A mower engine running at 3,000 rpm must also turn an alternator at about 3,400 rpm through one A-section V-belt. The alternator's pulley has a datum diameter of 71 mm. Design the pulley for the engine's 25 mm shaft, which has an 8 mm key. It sits between the shaft's shoulder and the blade hub, which leave 24 mm for it, and the blade bolt's clamping force passes through it. The belt takes about 6 N m. Guard walls stand 54.5 mm from the shaft's axis. Dust and damp clippings get in; the yearly number is 800.

The speed ratio sets the size: 71 × 3,400 / 3,000 = 80.5, so I take a datum diameter of 80 mm, which gives 3,380 rpm. The belt's pull is then 6 N m / 0.040 m = 150 N.

The pulley is turned from C45 bar and the keyway is broached through. It is then zinc-plated, because bare C45 would rust among damp clippings. The zinc is 8 µm thick and narrows the bore and the keyway by 0.016 mm, so both are cut that much wider and come to the model's sizes once plated. Solid steel suits it because the blade bolt clamps through its hub. Both end faces are flat and 24 mm apart, to fill the space between shoulder and blade hub.

The groove follows ISO 4183: 34 degrees, 13 mm wide at the rim and 12 mm deep. It leaves a 5.5 mm land on each side. The outside is 86.6 mm, 11 mm clear of the guard. Between the bottom of the groove and the keyway 15.5 mm of steel remains, far more than 6 N m needs.

The model, in OpenSCAD:

```openscad
// Engine pulley.

$fn = 180;

SHAFT_D = 25;
PULLEY_L = 24;
PULLEY_D = [80, 71];
GROOVE_ANGLE = 34;

pitch_d = PULLEY_D[0];
bore = SHAFT_D;  // bore and keyway are sizes after zinc plating
key = 8;
rim = pitch_d / 2 + 3.3;
eps = 0.01;

// How far a DIN 6885 keyway reaches from the hub's axis.
function keyway(bore, width) = bore / 2 + lookup(width, [[6, 2.8], [8, 3.3]]);

module key_slot(bore, width, length) {
    translate([0, -width / 2, -eps])
        cube([keyway(bore, width), width, length + 2 * eps]);
}

// A ring with all four of its circular edges chamfered.
module sleeve(outside, bore, length, edge) {
    ri = bore / 2;
    ro = outside / 2;
    rotate_extrude()
        polygon([
            [ri + edge, 0],
            [ro - edge, 0],
            [ro, edge],
            [ro, length - edge],
            [ro - edge, length],
            [ri + edge, length],
            [ri, length - edge],
            [ri, edge]
        ]);
}

// An A-section groove to ISO 4183.
module pulley_groove() {
    depth = 12;
    half = 6.5;
    root = half - depth * tan(GROOVE_ANGLE / 2);
    translate([0, 0, PULLEY_L / 2])
        rotate_extrude()
            polygon([
                [rim - depth, -root],
                [rim, -half],
                [rim + 1, -half],
                [rim + 1, half],
                [rim, half],
                [rim - depth, root]
            ]);
}

difference() {
    sleeve(2 * rim, bore, PULLEY_L, 0.5);
    pulley_groove();
    key_slot(bore, key, PULLEY_L);
}
```
